- Inside a robot's shoulder reducer, it presses the bottom of the flexible cup on to the output hub, and carries the inner end of the input shaft.
- Datum: the cup bottom's inner face, z toward the input.
- Cup bottom: 40 mm across, 20 mm bore. The hub's pilot leaves the top 3.3 mm of that bore free.
- Eight M6 cap screws on 30 mm pass through into the hub, about 9 kN each.
- Shaft bearing: 13 mm outside, 5 wide, from z = 4.2 to 9.2. It's pushed in as the reducer is closed. The shaft turns at 3,300 rpm.
- A washer on the shaft, 18 mm across, starts at z = 9.7; the wave generator at z = 11.3.
- One per robot, 300 a year, in grease.

Room along the axis is the difficulty. An M6 head is 6 mm high and the wave generator starts at 11.3, so the disc under the heads gets 3 mm and leaves 2.3 mm of air.

A disc this thin is steel. Each screw puts 9 kN on about 44 mm², some 205 MPa, which C45 bears without the heads sinking in. It covers the whole 40 mm bottom, so the pressure spreads evenly round the cup.

A spigot, 2.5 mm long, centres the piece in the cup's 20 mm bore. The bearing's collar has to fit between the screw heads, which leave 20 mm; I make it 18.5 mm. Its seat is a plain 13 mm with a lead-in, as the ring must slide home blind. Everything is round about one axis, so one turning and a ring of drilled holes make it.

The model, in build123d:

```python
"""Shoulder clamp. z points toward the input, and the cup bottom's inner face lies at z = 67.3."""

import math
from collections import namedtuple
from functools import cache
from build123d import *

EDGE = 0.3
LEAD = 0.5
PLAY = 0.04
CAST_EDGE = 0.5                     # chamfer where a cut face runs out into a casting's skin within a hand's reach
CLEAR = {3: 3.4, 4: 4.5, 5: 5.5, 6: 6.6, 8: 9}
Cup = namedtuple("Cup", "size ratio od w pcd n m pd depth hub hub_d shaft key boss_d boss_t bore boss_pcd boss_n boss_m rated peak grams")
CUP_25 = Cup(25, 160, 85, 10, 75, 12, 4, 63.5, 21.8, 5.2, 25.1, 11, 4, 40, 5.3, 20, 30, 8, 6, 87, 229, (180, 50, 190))   # high-torque series
PILOT_L, PILOT_EDGE, PIN_SLIDE = 0.9, 0.15, 0.5   # a pilot in the 1 mm recess of a unit's output, and its lead-in; radial freedom of the locating pin in its slot
J2_BOSS = 62
INPUT_BEARING = (6, 13, 5)
SHIM = 0.5


def polar(r, degrees, centre=(0, 0)):
    return centre[0] + r * math.cos(math.radians(degrees)), centre[1] + r * math.sin(math.radians(degrees))


def ring_of(pcd, n, start=0):
    return [polar(pcd / 2, start + 360 * k / n) for k in range(n)]


def outline(*corners):
    """A face through corners (x, y) or (x, y, radius)."""
    marks = []
    for k, c in enumerate(corners):
        p, a, b = (Vector(q[0], q[1]) for q in (c, corners[k - 1], corners[(k + 1) % len(corners)]))
        if len(c) < 3 or not c[2]:
            marks.append((p,))
            continue
        u, v = (a - p).normalized(), (b - p).normalized()
        half = math.acos(u.dot(v)) / 2
        marks.append((p + u * (c[2] / math.tan(half)), p + (u + v).normalized() * (c[2] / math.sin(half) - c[2]), p + v * (c[2] / math.tan(half))))
    return joined(marks)


def joined(marks):
    """A face from corners (one point) and arcs (three points), with lines between them."""
    edges = []
    for m, after in zip(marks, marks[1:] + marks[:1]):
        if len(m) == 3:
            edges.append(Edge.make_three_point_arc(*m))
        if (Vector(m[-1]) - Vector(after[0])).length > 1e-6:
            edges.append(Edge.make_line(m[-1], after[0]))
    face = Face(Wire(edges))
    return face if face.normal_at().Z > 0 else -face


def hull(circles, grow=0):
    """The face inside a band round circles (x, y, radius), listed anticlockwise."""
    normals = [math.degrees(math.atan2(b[1] - a[1], b[0] - a[0]) - math.acos((a[2] - b[2]) / math.dist(a[:2], b[:2]))) for a, b in zip(circles, circles[1:] + circles[:1])]
    return joined([tuple(polar(c[2] + grow, normals[k - 1] + f * ((normals[k] - normals[k - 1]) % 360), c) for f in (0, 0.5, 1)) for k, c in enumerate(circles)])


def disc(d, x=0, y=0):
    return Face(Wire.make_circle(d / 2, Plane((x, y, 0))))


def prism(face, a, b, axis="Z", draft=0, edge=0):
    """The face drawn from a to b along an axis; it narrows toward b by draft, and its rim at b is rounded by edge."""
    plane = {"Z": Plane.XY.offset(a), "Y": Plane.XZ.offset(-a), "X": Plane.YZ.offset(a)}[axis]
    along = {"X": Vector(1, 0, 0), "Y": Vector(0, 1, 0), "Z": Vector(0, 0, 1)}[axis] * math.copysign(1, b - a)
    face = plane.location * face
    face = face if face.normal_at().dot(along) > 0 else -face
    solid = Solid.extrude_taper(face, along * abs(b - a), draft) if draft else Solid.extrude(face, along * abs(b - a))
    return solid.fillet(edge, solid.faces().sort_by(Axis((0, 0, 0), along))[-1].edges()) if edge else solid


def broken(*corners):
    """A lathe profile of (radius, z) points; a third number is that corner's chamfer."""
    points = []
    for k, c in enumerate(corners):
        ends = (corners[k - 1], corners[(k + 1) % len(corners)]) if len(c) > 2 else ()
        points += [tuple(p + (q - p) * c[2] / math.dist(c[:2], end[:2]) for p, q in zip(c[:2], end)) for end in ends] or [c]
    return points


def half_section(profile):
    return Plane.XZ.location * outline(*profile)


def spun(points, place=Location()):
    """The solid of revolution of (radius, z) points about the place's z."""
    return place * Solid.revolve(half_section(points), 360, Axis.Z)


def post(d, a, b, place=Location()):
    return place * prism(disc(d), a, b)


Bore = namedtuple("Bore", "place d depth m thread reamed point", defaults=(140,))
Seat = namedtuple("Seat", "place d height cored fit lead", defaults=(0, False, LEAD))
Spot = namedtuple("Spot", "place d height")
Land = namedtuple("Land", "place d height pilot")
Slot = namedtuple("Slot", "place d depth")
Mouth = namedtuple("Mouth", "place outline")


def drilled(place, points, d, depth, reamed=False):
    return [Bore(place * Pos(*p), d, depth, 0, 0, reamed) for p in points]


def slot_outline(d):
    return hull([(s * PIN_SLIDE, 0, d / 2) for s in (-1, 1)])


def cutter(cut):
    """What a hole, a seat or a chamfer takes away."""
    if isinstance(cut, Mouth):
        return cut.place * prism(Face(cut.outline.outer_wire().offset_2d(2 * CAST_EDGE)), CAST_EDGE, -1.1 * CAST_EDGE, draft=45)
    r = cut.d / 2
    if isinstance(cut, Slot):
        return cut.place * prism(slot_outline(cut.d), 1, -cut.depth)
    if isinstance(cut, Land):
        return spun(broken((0, PILOT_L), (cut.pilot / 2, PILOT_L, PILOT_EDGE), (cut.pilot / 2, 0), (r, 0), (r, cut.height), (0, cut.height)), cut.place)
    if isinstance(cut, Spot):
        return post(cut.d, 0, cut.height, cut.place)
    if isinstance(cut, Seat):
        lead = min(cut.lead, cut.height / 2)
        mouth = [(r, cut.height - lead), (r + lead, cut.height)] if cut.fit and lead else [(r, cut.height)]
        return spun([(0, 0), (r, 0), *mouth, (0, cut.height)], cut.place)
    top = [(cut.m / 2, 1), (cut.m / 2, -cut.thread), (r, -cut.thread)] if cut.m else [(r, 1)]
    return spun([(0, 1), *top, (r, -cut.depth), (0, -cut.depth - r / math.tan(math.radians(cut.point / 2)))], cut.place)


def machine(cuts):
    """Takes its seats, then its holes, out of the part that is being built."""
    for seat in (c for c in cuts if not isinstance(c, Bore)):
        add(cutter(seat), mode=Mode.SUBTRACT)
    if holes := [cutter(c) for c in cuts if isinstance(c, Bore)]:
        add(holes, mode=Mode.SUBTRACT)


J2_SPLINE = J2_BOSS + CUP_25.depth
J2_HUB_END = J2_SPLINE - CUP_25.hub
J2_BOSS_SCREWS = ring_of(CUP_25.boss_pcd, CUP_25.boss_n, 180 / CUP_25.boss_n)
J2_CLAMP, J2_CLAMP_T, WASHER_T = J2_BOSS + CUP_25.boss_t, 3, 1.6
J2_TIP = J2_HUB_END - WASHER_T - SHIM - INPUT_BEARING[2]
SHOULDER_CLAMP = broken((0, J2_CLAMP - 2.5), ((CUP_25.bore - PLAY) / 2, J2_CLAMP - 2.5, LEAD), ((CUP_25.bore - PLAY) / 2, J2_CLAMP), (CUP_25.boss_d / 2, J2_CLAMP, EDGE), (CUP_25.boss_d / 2, J2_CLAMP + J2_CLAMP_T, EDGE),
                        (9.25, J2_CLAMP + J2_CLAMP_T), (9.25, J2_TIP + INPUT_BEARING[2], EDGE), (INPUT_BEARING[1] / 2, J2_TIP + INPUT_BEARING[2], LEAD), (INPUT_BEARING[1] / 2, J2_TIP),
                        (5.5, J2_TIP), (5.5, J2_TIP - 1), (0, J2_TIP - 1))
SHOULDER_CLAMP_CUTS = drilled(Pos(0, 0, J2_CLAMP + J2_CLAMP_T), J2_BOSS_SCREWS, CLEAR[6], J2_CLAMP_T + 1)


@cache
def make_shoulder_clamp():
    with BuildPart() as p:
        revolve(half_section(SHOULDER_CLAMP))
        machine(SHOULDER_CLAMP_CUTS)
    return p.part


result = make_shoulder_clamp()
```
